Server cables have to be bundled at the back of a rack and undone again many times, by hand. We pack two loose ties with each rail kit, 200,000 a year.

The tie threads through slots 19 mm long and 3 mm wide in a steel cable bracket, goes round a bundle up to 35 mm across, and holds by itself. It should not pull right through the bracket's slot. It must not cut into cable jackets. It should lie flat and short in the box.

Hook-and-loop tape 1 mm thick grips itself, opens by hand and is soft on the jackets. It is cut on a steel-rule die.

The band is 16 mm wide, to run freely in a 19 mm slot. One end widens to a 23 mm head, which can't follow it through. The head has its own slot, 16.5 × 3 mm, so the band can be threaded back and drawn tight. At least 3 mm of tape stays round that slot, which the die can cut cleanly and which won't tear early.

The tape is about 186 mm long. A 35 mm bundle takes 110 mm of it, and the rest overlaps and grips. For packing it is folded once, to 94 mm.

The part in FreeCAD (millimetres):

```python
"""Strap."""

import FreeCAD as App
import Part
from FreeCAD import Vector

STRAP_L, STRAP_W, STRAP_T, STRAP_HEAD, STRAP_HEAD_L = 94, 16, 1, 23, 11

bend_x = STRAP_L - 2 * STRAP_T
fold_end = bend_x - (STRAP_L - 5)

outline = Part.makePolygon([
    Vector(0, -STRAP_HEAD / 2, 0),
    Vector(STRAP_HEAD_L, -STRAP_HEAD / 2, 0),
    Vector(STRAP_HEAD_L + 3, -STRAP_W / 2, 0),
    Vector(bend_x, -STRAP_W / 2, 0),
    Vector(bend_x, STRAP_W / 2, 0),
    Vector(STRAP_HEAD_L + 3, STRAP_W / 2, 0),
    Vector(STRAP_HEAD_L, STRAP_HEAD / 2, 0),
    Vector(0, STRAP_HEAD / 2, 0),
    Vector(0, -STRAP_HEAD / 2, 0),
])
plate = Part.Face(outline).extrude(Vector(0, 0, STRAP_T))

# Upright edges, except those at the bend
corners = [
    e for e in plate.Edges
    if e.BoundBox.ZLength > STRAP_T / 2 and e.CenterOfMass.x < bend_x - STRAP_T
]
plate = plate.makeFillet(2, corners)

slot_x = STRAP_HEAD_L / 2
slot_r = 3 / 2
slot_y = (STRAP_W + 0.5) / 2 - slot_r  # centre of the rounded ends

slot_wire = Part.Wire([
    Part.LineSegment(Vector(slot_x + slot_r, -slot_y, 0),
                     Vector(slot_x + slot_r, slot_y, 0)).toShape(),
    Part.Arc(Vector(slot_x + slot_r, slot_y, 0),
             Vector(slot_x, slot_y + slot_r, 0),
             Vector(slot_x - slot_r, slot_y, 0)).toShape(),
    Part.LineSegment(Vector(slot_x - slot_r, slot_y, 0),
                     Vector(slot_x - slot_r, -slot_y, 0)).toShape(),
    Part.Arc(Vector(slot_x - slot_r, -slot_y, 0),
             Vector(slot_x, -slot_y - slot_r, 0),
             Vector(slot_x + slot_r, -slot_y, 0)).toShape(),
])
slot = Part.Face(slot_wire).extrude(Vector(0, 0, STRAP_T))

# The strap folds back over itself, with an inside radius of STRAP_T
side = -STRAP_W / 2
p1 = Vector(bend_x - STRAP_T, side, 0)
p2 = Vector(bend_x, side, 0)
p3 = Vector(bend_x, side, 4 * STRAP_T)
p4 = Vector(fold_end, side, 4 * STRAP_T)
p5 = Vector(fold_end, side, 3 * STRAP_T)
p6 = Vector(bend_x, side, 3 * STRAP_T)
p7 = Vector(bend_x, side, STRAP_T)
p8 = Vector(bend_x - STRAP_T, side, STRAP_T)

fold_wire = Part.Wire([
    Part.LineSegment(p1, p2).toShape(),
    Part.Arc(p2, Vector(STRAP_L, side, 2 * STRAP_T), p3).toShape(),
    Part.LineSegment(p3, p4).toShape(),
    Part.LineSegment(p4, p5).toShape(),
    Part.LineSegment(p5, p6).toShape(),
    Part.Arc(p6, Vector(bend_x + STRAP_T, side, 2 * STRAP_T), p7).toShape(),
    Part.LineSegment(p7, p8).toShape(),
    Part.LineSegment(p8, p1).toShape(),
])
fold = Part.Face(fold_wire).extrude(Vector(0, STRAP_W, 0))

result = plate.cut(slot).fuse(fold).removeSplitter()
Part.show(result)
```
